- Carries a finger's push from the top of a small drone to a switch on the circuit board inside.
- All heights are from the board's top face.
- Switch: case top at 3, plunger 2.3 in diameter with its end at 9. It needs 1.6 N and moves 0.25.
- Body shell above: a round hole of 6.25 on the same axis, underside at 15.8, outer skin at about 17.9.
- The shell is lowered over the button during assembly. It must never press the switch by itself, and the button must not fall out when the drone is upside down.
- One in each drone, 200,000 a year.

The switch sits deep, so the button is mostly a stem. I mould it in ABS as one piece with three steps.

The key is 6 mm across, which leaves 0.125 mm all round in the hole, and its top stands at 18.0, about level with the skin. Under it a 7.6 mm flange, wider than the hole, keeps the button in. The flange rests at 15.5, so there is 0.3 mm between it and the shell.

The stem reaches down to 5, clear of the switch's case by 2 mm at rest and 1.75 mm when pressed. Its bore is 2.27 mm for a 2.3 mm plunger and grips it over 4 mm, with a lead-in at the mouth. Above the plunger a narrower core runs up to within 1 mm of the key's top, which keeps the key from being solid. The tool parts under the flange, and the gate there stays hidden.

CAD program (FreeCAD, mm):

```python
"""Power button. A key cap, pressed onto the switch's plunger before the shell is closed over its flange.

Drawn at its height in the drone: the board's top face lies at z = 21.8.
"""

import math
import FreeCAD as App
import Part
from FreeCAD import Vector

WALL = 0.9
BOARD_T = 0.8
FLIGHT_Z = 21
BUTTON_D = 6
BUTTON_TOP = 39.8
BUTTON_FLANGE = 37.3
PLUNGER_H = 9
PLUNGER_D = 2.3
BUTTON_GRIP = 4


def lean(height, draft):
    return abs(height) * math.tan(math.radians(draft))


def cone(x, y, d0, z0, d1, z1):
    base, way = Vector(x, y, z0), Vector(0, 0, z1 - z0)
    if d0 == d1:
        return Part.makeCylinder(d0 / 2, abs(z1 - z0), base, way)
    return Part.makeCone(d0 / 2, d1 / 2, abs(z1 - z0), base, way)


def peg(x, y, d, root, tip, draft=0.6):
    """A boss, pin or cored hole: d holds at the tip, and it grows toward the root."""
    return cone(x, y, d + 2 * lean(tip - root, draft), root, d, tip)


def mouth(x, y, d, z, way, size=0.3):
    """The lead-in of a hole that opens at z and runs that way."""
    return cone(x, y, d + 2 * size + 0.2, z - way * 0.1, d - 0.2, z + way * (size + 0.1))


seat, under = FLIGHT_Z + BOARD_T + PLUNGER_H, BUTTON_FLANGE - WALL
button = peg(0, 0, BUTTON_D, BUTTON_FLANGE, BUTTON_TOP, 0)
button = button.makeFillet(0.5, [e for e in button.Edges if e.CenterOfMass.z > BUTTON_TOP - 0.01])
button = button.multiFuse([
    peg(0, 0, BUTTON_D + 1.6, BUTTON_FLANGE, under, 0),
    peg(0, 0, PLUNGER_D + 2 * WALL, under, seat - BUTTON_GRIP),
]).removeSplitter()
for hole in (
    peg(0, 0, PLUNGER_D - 0.03, seat - BUTTON_GRIP, seat, 0),
    mouth(0, 0, PLUNGER_D, seat - BUTTON_GRIP, 1, 0.2),
    peg(0, 0, PLUNGER_D - 0.7, seat - 1, BUTTON_TOP - 1),
):
    button = button.cut(hole)

result = button.removeSplitter()
Part.show(result)
```
